A gripping head tilts 30° each way about an upright 70 mm pin, held by one lug above the head and one below. Each lug stands on a flat base plate whose face lies 70 mm behind the pin's axis. With the load far out, the upper lug is pulled straight off the base with 204 kN and the lower pressed on as hard; the lower also carries 56 kN of weight along the pin, through a 110 mm thrust ring. A keeper plate lies on the lug's outer face and enters a slot in the pin; its two M10 screws stand 46 mm behind the axis, 28 mm to each side. One design should serve both places, forty pieces a year, outdoors.

Most of the load is a pull through the pin, so the lug is a round eye that widens into a broad foot. The eye's radius is 68 mm, which leaves 33 mm beside the hole: 204,000 / (2 × 33 × 38.1) = 81 MPa. The pin bears at 204,000 / (70 × 38.1) = 76 MPa.

The weight bends the lower lug flat-wise about its weld, and this sets the foot. At 270 mm long and 38.1 mm thick it sees 56 kN × 70 mm / (270 × 38.1² / 6) = 60 MPa. The straight flanks carry the force from eye to foot without a notch.

S355 plate welds well; it is cut by plasma and tumbled. Both lugs are bored in line after welding, because one long pin has to pass through them. The two keeper threads are in every lug, so upper and lower are the same piece.

The model, in OpenSCAD:

```openscad
// Tilt lug.

$fn = 192;

T38 = 38.1;
KEEPER_DEPTH = 9;
KEEPER_SCREWS = 56;
KEEPER_EDGE = 20;
TILT_Y = -650;
TILT_D = 70;
BASE_Y = -720;

foot = BASE_Y - TILT_Y;

function keeper_holes(pin_d) =
    [for (s = [1, -1]) [s * KEEPER_SCREWS / 2, pin_d / 2 - KEEPER_DEPTH + KEEPER_EDGE]];

// The outline that runs round circles [x, y, r].
module belt(circles) {
    hull()
        for (c = circles)
            translate([c[0], c[1]])
                circle(r = c[2]);
}

module lug() {
    linear_extrude(height = T38)
        difference() {
            belt([[-120, foot, 15], [120, foot, 15], [0, 0, 68]]);

            // flat foot
            translate([-150, foot - 30])
                square([300, 30]);

            circle(d = TILT_D);

            rotate(180)
                for (p = keeper_holes(TILT_D))
                    translate(p)
                        circle(r = 5);
        }
}

lug();
```
